The bumper of a cleaning robot must press a small lever microswitch on each side when it is pushed in, without crushing it.

- Datum: the rear face of an upright web on the bumper, at rest. The web moves straight back by 4 mm.
- The lever's tip stands 4.3 mm behind this face. It can give 2 mm before it is fully pressed.
- The lever is 3.2 mm high. Its lower edge is 0.5 mm above the web's lower edge, and its tip lies 4.5 mm outboard of the web's inner end.
- The part sits on the web and moves with it.
- It is struck many times a day, indoors, in dust.
- Two per robot: 120,000 a year.

Without a part here the web would stop 0.3 mm short of the lever and never work the switch. A rigid block thick enough to trip it early would crush it at the end of the stroke.

A firm foam block 3 mm thick does both jobs. It meets the lever after 4.3 − 3 = 1.3 mm of travel. The lever then gives its 2 mm, and the last 0.7 mm goes into the foam.

The face is 7 mm wide and 5 mm high, so it covers the 3.2 mm lever with room for placing by hand. Corners have a 1 mm radius. The shape is a flat outline, so a steel-rule die cuts it from sheet in rows, and glue holds it to the web.

The model, in build123d:

```python
"""Switch pad, drawn lying flat about its centre: x is its width and y its height on the web. z = 0 is the face that meets the lever, z = 3 the face glued to the web."""

from build123d import *

SWITCH_PAD = (7, 5, 3)


def rect(x0, x1, y0, y1, r=0, grow=0):
    with BuildSketch() as s:
        with Locations(((x0 + x1) / 2, (y0 + y1) / 2)):
            Rectangle(abs(x1 - x0) + 2 * grow, abs(y1 - y0) + 2 * grow)
        if r:
            fillet(s.vertices(), r + grow)
    return s.sketch


def pads(length, width, *centres, r=0):
    return Sketch() + [rect(x - length / 2, x + length / 2, y - width / 2, y + width / 2, r) for x, y in centres]


sketch = pads(*SWITCH_PAD[:2], (0, 0), r=1)
thickness = SWITCH_PAD[2]

with BuildPart() as p:
    with BuildSketch():
        add(sketch)
    extrude(amount=thickness)

result = p.part
```
